Inside a robot's elbow, a crossed-roller bearing carries the whole forearm, and its outer ring has to be held in the housing. The bearing's face lies flush with the housing's face, which is the datum. The outer ring is 145 mm across and the inner ring, which turns, reaches 126.5 mm. The housing has twelve M6 threads on a 160 mm circle and a surrounding bore of 178 mm. A gear turns in front: 120 mm across up to 12 mm from the datum, then widening to 142 mm at 14 mm. The forearm tilts the bearing with 350 N m at rest and 900 N m at peak, in gear oil. Output is 800 a year.

It has to press on the outer ring alone. A bore of 135 mm covers nearly 5 mm of that ring, and clears the inner ring by more than 4 mm and the gear's neck by 7.5 mm.

The ring is turned from C45, 174 mm across and 10 mm thick, which stops just over 3 mm short of the gear's wider part. The screw heads reach past that level, but stand 4 mm outside the gear.

At peak the bearing pushes on the ring with 4 × 900 / (12 × 0.14) = 2.14 kN per screw, on a circle of about 140 mm. The ring's rim heels on the housing 7 mm outside the screws and 17 mm outside that circle, so each screw sees 2.14 × 17 / 7 = 5.2 kN. That is within the 9 kN or so that an M6 of class 8.8 is tightened to. With twelve of them the pressure points are only 41 mm apart, so the bearing's thin ring is held evenly.

A step 0.1 mm high, 144.5 mm across, touches the bearing before the rest meets the housing. Without it, a bearing slightly below flush would be left loose.

The model, in FreeCAD:

```python
"""J4 clamp ring. The screw heads bear on z = 0; the step meets the bearing, at the brief's datum, at z = 10."""

import math
import FreeCAD as App
import Part
from FreeCAD import Vector


def polar(radius, angle):
    return radius * math.cos(math.radians(angle)), radius * math.sin(math.radians(angle))


def circle_of(radius, count):
    return [polar(radius, 360 * k / count) for k in range(count)]


CLEARANCE = {3: 3.4, 4: 4.5, 5: 5.5, 6: 6.6, 8: 9, 10: 11, 12: 13.5, 16: 18}
NIP = 0.1  # a clamp ring bears on its bearing this much before it meets the housing
J4_CLAMP_T = 10
J4_CLAMP_SPOTS = circle_of(80, 12)


def turned(profile):
    """Revolves corners (radius, z) about the z axis."""
    points = [Vector(r, 0, z) for r, z in profile]
    face = Part.Face(Part.makePolygon(points + points[:1]))
    return face.revolve(Vector(0, 0, 0), Vector(0, 0, 1), 360)


def screw_holes(spots, size, grip):
    """Clearance holes under the screws' heads."""
    return [Part.makeCylinder(CLEARANCE[size] / 2, grip + 2, Vector(x, y, -1)) for x, y in spots]


def make_j4_clamp_ring():
    outer, step, inner = 174 / 2, 144.5 / 2, 135 / 2
    shoulder = J4_CLAMP_T - NIP
    edge = 0.3
    ring = turned([
        (inner + edge, 0),
        (outer - edge, 0),
        (outer, edge),
        (outer, shoulder - edge),
        (outer - edge, shoulder),
        (step, shoulder),
        (step, J4_CLAMP_T),
        (inner + edge, J4_CLAMP_T),
        (inner, J4_CLAMP_T - edge),
        (inner, edge),
    ])
    return ring.cut(screw_holes(J4_CLAMP_SPOTS, 6, J4_CLAMP_T))


result = make_j4_clamp_ring()
Part.show(result)
```
